The rotor of a small synchronous motor turns at 600 rpm for 80,000 h, and this part on its 1.46 mm shaft must drive the first gear at 2:1 and stop any backward start. Heights count from the lower bush's top face: the upper bush begins at 5.9 mm, and the gear, module 0.4 with 24 teeth shifted by -0.3, lies from 0.3 to 1.6 mm with its axis 7.2 mm away. From 3.7 to 5.0 mm a rocker, pivoted 6.5 mm from the shaft, holds two pallets 130° apart; centred, their tips stand 2.75 mm from the shaft's axis, either can swing out about 0.9 mm as the other swings in, and their striking faces meet a part that turns clockwise seen from above, the wrong way. Torque is at most 0.044 mN·m, at -10 to 50 °C; we need 100,000 a year.

Twelve teeth of module 0.4 follow from the ratio and the centre distance. So few teeth would be undercut, so they are shifted out by 0.3, matching the gear's -0.3. The load is only 0.044 / 2.4 = 0.018 N, and PA6 is chosen for quiet running against another plastic.

Above the 3 mm of teeth sits a snail cam, 2.5 mm high. Turning forward, its 100° ramp rises from 1.8 to 3.2 mm radius and lifts each pallet gently. Turning backward, its steep face meets a pallet and the rotor rebounds. Ramp and crest span 110°, less than the 130° between the pallets, so the cam never lifts both at once.

Teeth and cam are one moulding and cannot slip against each other. It is 5.5 mm long, which leaves 0.4 mm between the bushes and so sets the rotor's end play. The bore is 0.04 mm under the shaft, for a press fit.

The model, in CadQuery:

```python
"""Rotor pinion. Turning forward, the cam's ramp lifts each pallet of the reverse stop in turn; backward, its steep face strikes one, and the rotor rebounds."""

from math import acos, cos, degrees, pi, radians, sin, tan
import cadquery as cq

PRESS = 0.04
SHIFT = 0.3
TRAIN_M = 0.4
PINION_TEETH = 12
BUSH_BORE = 1.5
ROTOR_D = BUSH_BORE - 0.04
ROTOR_PINION_W, CAM_W, CAM_BASE, CAM_CREST, CAM_RAMP = 3, 2.5, 1.8, 3.2, 100


def polar(r, angle):
    return r * cos(radians(angle)), r * sin(radians(angle))


def gear(module, count, shift, tip=None, thin=0.12):
    """Involute teeth of 20 degrees, the first on +x, thinned by so many modules for backlash."""
    r, alpha = module * count / 2, radians(20)
    base, root, tip = r * cos(alpha), r - module * (1.25 - shift), tip or r + module * (1 + shift)
    thick = module * (pi / 2 + 2 * shift * tan(alpha) - thin)
    foot = max(base, root)
    flank = [(p, degrees(thick / 2 / r + tan(alpha) - alpha - tan(acos(base / p)) + acos(base / p))) for p in (foot, (foot + tip) / 2, tip)]
    (_, low), (middle, mid), (_, high) = flank
    s = cq.Workplane("XY").moveTo(*polar(root, -low))
    for a in (360 * k / count for k in range(count)):
        if foot > root:
            s = s.lineTo(*polar(foot, a - low))
        s = (
            s.threePointArc(polar(middle, a - mid), polar(tip, a - high))
            .threePointArc(polar(tip, a), polar(tip, a + high))
            .threePointArc(polar(middle, a + mid), polar(foot, a + low))
        )
        if foot > root:
            s = s.lineTo(*polar(root, a + low))
        s = s.threePointArc(polar(root, a + 180 / count), polar(root, a + 360 / count - low))
    return s.close()


land = 10
foot, crest = polar(CAM_BASE, land + CAM_RAMP), polar(CAM_CREST, land)
cam = (
    cq.Workplane("XY", origin=(0, 0, ROTOR_PINION_W))
    .moveTo(CAM_BASE, 0)
    .lineTo(CAM_CREST, 0)
    .threePointArc(polar(CAM_CREST, land / 2), crest)
    .threePointArc(polar((CAM_BASE + CAM_CREST) / 2, land + CAM_RAMP / 2), foot)
    .threePointArc((-CAM_BASE, 0), (CAM_BASE, 0))
    .close()
    .extrude(CAM_W)
)

result = (
    gear(TRAIN_M, PINION_TEETH, SHIFT)
    .extrude(ROTOR_PINION_W)
    .union(cam)
    .faces(">Z")
    .workplane(origin=(0, 0, 0))
    .hole(ROTOR_D - PRESS)
)
```
